- Stands under the reagent carton of a slide stainer and catches leaks and drips. The user lifts it out to rinse it.
- Datum in mm: centre of the carton's base, x rearward, y sideways; heights from the tray's floor.
- Carton: 60 (x) × 300 (y), its long edges rounded 3, 1.3 kg = 13 N, lifted by its ends. It holds three 400 mL bottles, 56 × 96 inside, with their floors 2 above the carton's base. If one leaks, it stays as full as the pan.
- Tray below: 69 × 352 inside its rims, which are 12 high. It weighs the carton, so the pan may touch nothing else.
- Walls round it: x −39.5 and 42.5, y ±188.
- Spills drip from a lip above, x −33.5 to −31.5, y ±170. The pan must pass upward between this lip and the rear wall, a gap of 74.
- Liquids: methanol, stain, buffer, water.
- 1,000 a year.

The pan has to hold a leaking bottle yet pass a 74 mm gap. At the rim it is 72.3 mm wide outside, so it comes out when it is lifted clear of the tray's rims and then moved back. Inside, the rim reaches x −34.3 and so lies under the whole drip lip.

The floor is 63 × 344 mm inside. That leaves the carton 1.5 mm at each side and 22 mm at each end for fingers. With 40 mm of depth, the space round the carton and in the leaking bottle is about (65.8 × 346.8 − 60 × 300) × 40 + 56 × 96 × 38 = 0.40 L. A full bottle therefore brings the level to about the rim; I accept that there is no margin.

HDPE stands methanol. A shallow open tray suits thermoforming, from 4 mm sheet: the pan has about 2.3 times the area of its mouth, so the sheet thins to about 1.75 mm on average. The walls have 4° of draft and the inner corners a 4 mm radius, so the pan leaves the tool and rinses clean. At the tray's rims it still has 0.4 mm a side.

CAD program (CadQuery, mm):

```python
"""Drip pan. z = 0 is its inside floor, where the carton stands, 1.75 above the tray's floor."""

import math

import cadquery as cq

PAN, PAN_T, PAN_DRAFT = (63, 344, 40), 1.75, 4  # inside of the drip pan, which holds a whole bottle


def drip_pan_form(grow, top):
    """The inside of the drip pan as a solid body, or grown by its wall."""
    length, width = (size + 2 * grow for size in PAN[:2])
    height = top + grow
    widening = 2 * height * math.tan(math.radians(PAN_DRAFT))
    return (
        cq.Workplane("XY", origin=(0, 0, -grow))
        .rect(length, width)
        .workplane(offset=height)
        .rect(length + widening, width + widening)
        .loft(combine=True)
        .edges("not >Z")
        .fillet(4 + grow)
    )


result = drip_pan_form(PAN_T, PAN[2]).cut(drip_pan_form(0, PAN[2] + 1))
```
